- Holds a dust bag's card against the air inlet inside a vacuum chamber; the bag slides in and out by hand.
- Datum: inlet axis at the chamber wall's inner face; y toward the lid.
- Air duct: 33 mm bore.
- Bag card: 60 wide, 89 long, 2.5 thick, with a sponge ring round its opening that stands 0.6 mm out toward the wall. Seated, its lower end is at y = -33.5.
- The card has a 14 mm finger hole, 10 mm from its upper end, which must stay within reach.
- Two M4 screws come through the wall at x = ±38, y = 0, and reach 6 mm past it.
- The bag's face is 12 mm from the wall.
- A full bag weighs 2 kg, but rests mostly on a shelf.
- Dusty air; 20 a year.

The part needs a slot with overhanging rails, a duct and screw seats in 12 mm of depth. Powder printing makes that in one piece without a tool, which suits 20 a year.

The body is 86 by 79 by 10 mm, 2 mm clear of the bag's face. Its slot is 60.6 mm wide and 2.8 mm high. Rails 2 mm thick lap the card by about 4 mm on both sides and at the bottom, where the slot's end stops it with its opening on the duct. The card's sponge ring seals on the base, which is 5.2 mm thick under the slot. In a slot no higher than the card is thick, the card would bind, and the ring's 0.6 mm would have no room. The extra 0.3 mm gives the card its play and squeezes the ring by half.

The slot is open toward the lid and has a 6 mm sloped lead-in. The holder ends 14 mm short of the card's upper end, so a finger reaches the hole.

Two 5 mm holes, 8 mm deep, take threaded inserts for the M4 screws. They lie outside the slot, in the full depth.

CAD program (build123d, mm):

```python
"""Bag holder. Two rails on the inside of the chamber, open toward the lid (y), take the bag's card."""

import math
from build123d import *

DECK_Z = 782
RIDGE_X, SLOPE = 118, 50
HOSE_X = -122
DUCT_BORE = 33
INLET_S, INLET_PITCH, CARD_W, CARD_T, CARD_DEPTH, HOLDER_T, RAIL_T = 76, 76, 60, 2.5, (3, 92), 5.5, 2
HANGING = (Align.CENTER, Align.CENTER, Align.MAX)
UP = (0, 0, 1)
ASTERN = (1, 0, 0)


def sin(angle):
    return math.sin(math.radians(angle))


def cos(angle):
    return math.cos(math.radians(angle))


def facing(point, z=UP, x=None):
    """A place whose z axis points the given way."""
    return Plane(origin=point, x_dir=x, z_dir=z).location


def level(points, z, way=UP):
    return [facing((x, y, z), way, ASTERN) for x, y in points]


FRONT_SLOPE = Plane(origin=(-RIDGE_X, 0, DECK_Z), x_dir=(-cos(SLOPE), 0, -sin(SLOPE)), z_dir=(-sin(SLOPE), 0, cos(SLOPE)))
ABOUT_TURN = Rot(0, 0, 180)


def on_slope(s, y=0, lift=0, end=-1):
    """The place s down the front slope (end -1) or the rear slope (end 1)."""
    at = FRONT_SLOPE.location * Pos(s, end * y, lift)
    return at if end < 0 else ABOUT_TURN * at


def under_slope(s, depth):
    """The point (x, z) at that depth under the front slope."""
    point = on_slope(s, 0, -depth).position
    return point.X, point.Z


def depth_at(s, x):
    """How deep under the front slope the normal through s comes to x."""
    return (x - under_slope(s, 0)[0]) / sin(SLOPE)


INLET_DEPTH = depth_at(INLET_S, HOSE_X)
INLET_SCREWS = [(-INLET_PITCH / 2, 0), (INLET_PITCH / 2, 0)]


def outline(points, radii=None, plane=Plane.XY):
    """A polygon; radii rounds the corners that it names by their index."""
    area = sum(a[0] * b[1] - a[1] * b[0] for a, b in zip(points, [*points[1:], points[0]]))
    with BuildSketch(plane) as sketch:
        Polygon(*(points if area > 0 else points[::-1]), align=None)
        for radius in set((radii or {}).values()):
            vertices = sketch.vertices()
            fillet([min(vertices, key=lambda v: math.dist((v.X, v.Y), points[k])) for k in radii if radii[k] == radius], radius)
    return sketch.sketch


def rectangle(x0, x1, y0, y1, r=0, plane=Plane.XY):
    return outline([(x0, y0), (x1, y0), (x1, y1), (x0, y1)], dict.fromkeys(range(4), r) if r else None, plane)


def holes(d, seats, depth=10):
    """Plain holes that start just above their seats."""
    with Locations(*[at * Pos(0, 0, 0.5) for at in seats]):
        Cylinder(d / 2, depth + 0.5, align=HANGING, mode=Mode.SUBTRACT)


def block(x0, x1, y0, y1, z0, z1, r=0, mode=Mode.ADD):
    extrude(rectangle(x0, x1, y0, y1, r, Plane.XY.offset(z0)), z1 - z0, dir=UP, mode=mode)


CARD_Y = (INLET_DEPTH - CARD_DEPTH[1], INLET_DEPTH - CARD_DEPTH[0])

half, card, high, top = INLET_PITCH / 2 + 5, CARD_W / 2 + 0.3, HOLDER_T + CARD_T + RAIL_T, CARD_Y[1] - 14
base = HOLDER_T - 0.3  # leaves the card play, and room for its sponge ring
with BuildPart() as p:
    block(-half, half, CARD_Y[0] - 4, top, -high, 0, 4)
    block(-card, card, CARD_Y[0], top, -HOLDER_T - CARD_T, -base, mode=Mode.SUBTRACT)
    block(4 - card, card - 4, CARD_Y[0] + 4, top, -high, -HOLDER_T, mode=Mode.SUBTRACT)
    lead_in = [(top + 1, -base), (top + 1, 1.2 - base), (top - 6, -base)]
    extrude(outline(lead_in, plane=Plane.YZ), card, both=True, mode=Mode.SUBTRACT)
    holes(DUCT_BORE, [Pos()])
    holes(5, level(INLET_SCREWS, 0), 8)

result = p.part
```
